This is the bottom of a vibrating bowl that sorts M3 screws, twisting by tenths of a degree near 65 Hz. Heights are from the drive's flat top, 164 mm across, which has an M8 thread at its centre and a 6 mm dowel 28 mm from it. The bowl's inner wall, 148 mm outside diameter, stands on the part and is welded to it. So is the outer rim, a band 205.4 mm outside diameter whose lower edge is 28 mm up. Screws that fall between the two must find their way back inward. A straight track 12 mm wide and 18 mm deep leaves on a tangent at 88 mm radius, dropping at 26° from 39 mm up, and passes out through the part, to which it is welded. Seen from above, it starts 110° anticlockwise from the dowel and runs on anticlockwise. Plan on 300 a year.

A round dish with one profile is quick to spin over a mandrel, and at 300 a year a press tool would stand idle. I use 304 at 1.21 mm, because it welds well and does not rust where screws rub it.

The dish is 208 mm across and 34 mm high. It is flat to a radius of 74.4 mm, just past the inner wall, so that wall stands level. From there it rises 8 mm over 29 mm, about 15°, and fallen screws drift back inward as it shakes. The upright edge laps 6 mm over the rim with 0.1 mm of room all round, which suits a weld. Spinning can miss the diameter by several tenths, so each rim is sized to its own dish before its seam is shut.

A 9 mm centre hole and a 6.1 mm hole fit the bolt and dowel. The track's notch is milled afterwards, 12.1 mm wide. Its inner end is slanted to follow the track's underside, so no screw drops through.

CAD program (OpenSCAD, mm):

```openscad
// Pan. The drive's flat top lies at z = 302, and the z axis runs through its M8 thread.

$fn = 360;

THIN = 1.21;
CLEAR_M8 = 9.0;
FEEDER_TOP_Z = 302;
PAN_R = 104;
PAN_FLAT = 75;
PAN_RISE = 8;
PAN_TOP = 336;
PAN_DOWEL = [0, 28];
BOWL_Z = FEEDER_TOP_Z + THIN;
SHELF_Z = 341;
TRACK_R = 88;
TRACK_AZIMUTH = 200;
TRACK_W = 12;

PAN_PATH = [
    [CLEAR_M8 / 2, FEEDER_TOP_Z],
    [PAN_FLAT, FEEDER_TOP_Z],
    [PAN_R, FEEDER_TOP_Z + PAN_RISE],
    [PAN_R, PAN_TOP]
];
PAN_BEND = 3;  // inner radius
PAN_NOTCH = TRACK_W + 0.1;
PAN_NOTCH_R = 3.3;
PAN_NOTCH_END = [[27.5, PAN_NOTCH / 2], [19.2, -PAN_NOTCH / 2]];  // follows the track's underside, so that no screw drops through

eps = 0.1;
margin = 20;  // carries the sheet past its ends, where it is trimmed square

// The space above the path, bounded by the outside of the sheet before bending.
module pan_space() {
    polygon(concat(PAN_PATH, [
        [PAN_R, PAN_TOP + margin],
        [-margin, PAN_TOP + margin],
        [-margin, FEEDER_TOP_Z]
    ]));
}

// The (r, z) section of the bent sheet.
module pan_section() {
    intersection() {
        difference() {
            offset(r = PAN_BEND + THIN) offset(delta = -PAN_BEND - THIN) pan_space();
            offset(r = PAN_BEND) offset(delta = -PAN_BEND - THIN) pan_space();
        }
        translate([CLEAR_M8 / 2, 0]) square([PAN_R, PAN_TOP]);
    }
}

module track_notch() {
    translate([TRACK_R * cos(TRACK_AZIMUTH), TRACK_R * sin(TRACK_AZIMUTH), SHELF_Z - 50])
        rotate([0, 0, TRACK_AZIMUTH + 90])
            linear_extrude(51)
                offset(r = PAN_NOTCH_R) offset(delta = -PAN_NOTCH_R)
                    polygon(concat(PAN_NOTCH_END, [[90, -PAN_NOTCH / 2], [90, PAN_NOTCH / 2]]));
}

difference() {
    rotate_extrude() pan_section();
    translate([PAN_DOWEL[0], PAN_DOWEL[1], FEEDER_TOP_Z - eps])
        cylinder(d = 6.1, h = BOWL_Z - FEEDER_TOP_Z + 2 * eps);
    track_notch();  // the track leaves here
}
```
